Behind the head of a small indoor robot, a 0.23 kg display has to be held upright, facing the rear, by a glossy black panel that needs no painting. The datum is the deck's top face, midway between two upright metal stays; x is positive to the robot's left. The stays have M3 threads at x = ±55 mm, 21 and 104 mm up. The display's four M3 pillars form a rectangle 157 x 109 mm, centred at x = -40 mm and 61.5 mm up. Cables up to 4 mm thick cross the deck underneath between x = -40 and -20 mm, two screw heads 5.6 mm across stand 2.4 mm high on the deck under the panel, at x = -29.8 and 18.5 mm, the deck ends at x = -70 mm, and beyond it a moving track passes as little as 17 mm below deck level. Two hundred a year are called for.

Black cast acrylic gives the gloss without paint, and a flat panel needs only the laser. The display's 2.3 N acts almost in the plane of the panel, so 3 mm is ample even though the outer pillars stand 63.5 mm beyond the right-hand stay.

The panel spans 192 mm, from x = -125 to 67, and so takes in both the off-centre display and the two stays. All eight fixing holes are 3.4 mm, for M3 screws.

The lower edge follows what lies beneath it. Over the deck it stays 1 mm clear. A notch from x = -44 to 26 rises to 8 mm above the deck, and the cables pass through it. It also clears the two screw heads, which the 1 mm gap would not. Beyond the deck's side the panel drops to 4 mm below deck level, still 13 mm above the track at its highest. The notch's inner corners have a 4 mm radius, because acrylic cracks from sharp ones.

The part in build123d (millimetres):

```python
"""Display carrier. The sketch's x is the brief's; its y is height (Z in the names), with the deck's top face at 124."""

from itertools import product as grid
from build123d import *

SIDES = (1, -1)
M3_HOLE = 3.4
ACRYLIC_T = 3
WINDOW_CORNER = 4
CARRIER_X, CARRIER_Z = (-125, 67), (120, 248)
CARRIER_STEP = (-72, 125)
CARRIER_NOTCH = (-44, 26, 132)
STAY_X = 55
STAY_SCREW_Z = (145, 228)
DISPLAY_AT, DISPLAY_SCREWS = (-40, 185.5), list(grid((78.5, -78.5), (54.5, -54.5)))


def outline(corners):
    """A face through corners (x, y, radius)."""
    with BuildSketch() as sketch:
        Polygon(*[c[:2] for c in corners], align=None)
        for x, y, radius in corners:
            if radius:
                fillet(sketch.vertices().sort_by_distance((x, y, 0))[0], radius)
    face = sketch.face()
    return face if face.normal_at().Z > 0 else -face


def holes(places, d):
    with Locations(*places):
        Circle(d / 2, mode=Mode.SUBTRACT)


(x0, x1), (z0, z1), (step_x, step_z), (notch_x0, notch_x1, notch_z) = CARRIER_X, CARRIER_Z, CARRIER_STEP, CARRIER_NOTCH
with BuildPart() as part:
    with BuildSketch():
        add(outline([(x0, z0, 1), (step_x, z0, 1), (step_x, step_z, 1), (notch_x0, step_z, 1), (notch_x0, notch_z, WINDOW_CORNER), (notch_x1, notch_z, WINDOW_CORNER),
                     (notch_x1, step_z, 1), (x1, step_z, 1), (x1, z1, 1), (x0, z1, 1)]))
        holes([(DISPLAY_AT[0] + x, DISPLAY_AT[1] + z) for x, z in DISPLAY_SCREWS] + [(s * STAY_X, z) for s, z in grid(SIDES, STAY_SCREW_Z)], M3_HOLE)
    extrude(amount=ACRYLIC_T)

result = part.part
```
